Where a 50 mm quartz tube leaves a furnace, the side wall has a much larger opening, of 50 mm radius. Base and lid part on the tube's axis, so each has half of it. Design the insulating piece that closes one half from outside.
- It lies flat on the wall and meets its twin on the other half at the parting plane.
- Keep 1.5 mm or more off the tube.
- Two M4 screws hold it, 48 mm to each side of the axis and 48 mm from the parting. Steel spacers of 8 mm diameter round them take the clamping force.
- A folded 1 mm sheet cover with 1 mm inside bends fits tightly round it.
- Radiation from a cavity at up to 1200 °C can reach it.
- An arm begins 85 mm from the parting; the tube's gland is 93 mm from the wall.
- 1,200 a year.

Radiation from a 1200 °C cavity rules out plastics and makes metal a heat bridge, so this is alumina fibre board of the 1500 °C class, milled to shape.

The half-round throat is 54 mm across, 2 mm clear of the tube all round. The block is 124 mm wide and 61 mm high, so it overlaps the 50 mm radius opening by 10 mm or more on all three sides. That also leaves 9 mm or more of the soft board outside the two 8 mm holes. It stays 24 mm short of the arm.

It is 21 mm thick, the same as the spacers are long, so the screws clamp steel and not fibre. The three outer edges away from the parting have 1 mm chamfers, which clear the cover's bends. The parting edge stays square, so that two collars meet without a groove.

CAD program (OpenSCAD, mm):

```openscad
// Collar.

$fn = 96;

SIDES = [-1, 1];
THIN = 1;
THROAT_R = 27;
COLLAR_W = 124;
COLLAR_H = 61;
COLLAR_T = 21;
COLLAR_SCREW = 48;
COLLAR_HOLE = 8;
COLLAR_HOLES = [for (s = SIDES) [s * COLLAR_SCREW, -COLLAR_SCREW]];
eps = 0.01;

module block(xs, ys, zs) {
    translate([xs[0], ys[0], zs[0]])
        cube([xs[1] - xs[0], ys[1] - ys[0], zs[1] - zs[0]]);
}

function about(size) = [-size / 2, size / 2];

// Holes through the collar's thickness at each place.
module holes(places, d) {
    for (p = places)
        translate([p[0], p[1], -eps])
            cylinder(d = d, h = COLLAR_T + 2 * eps);
}

difference() {
    hull() {
        block(about(COLLAR_W), [-COLLAR_H, 0], [0, COLLAR_T - THIN]);
        // clears the cover's bends
        block(about(COLLAR_W - 2 * THIN), [-COLLAR_H + THIN, 0], [0, COLLAR_T]);
    }
    holes([[0, 0]], 2 * THROAT_R);
    holes(COLLAR_HOLES, COLLAR_HOLE);
}
```
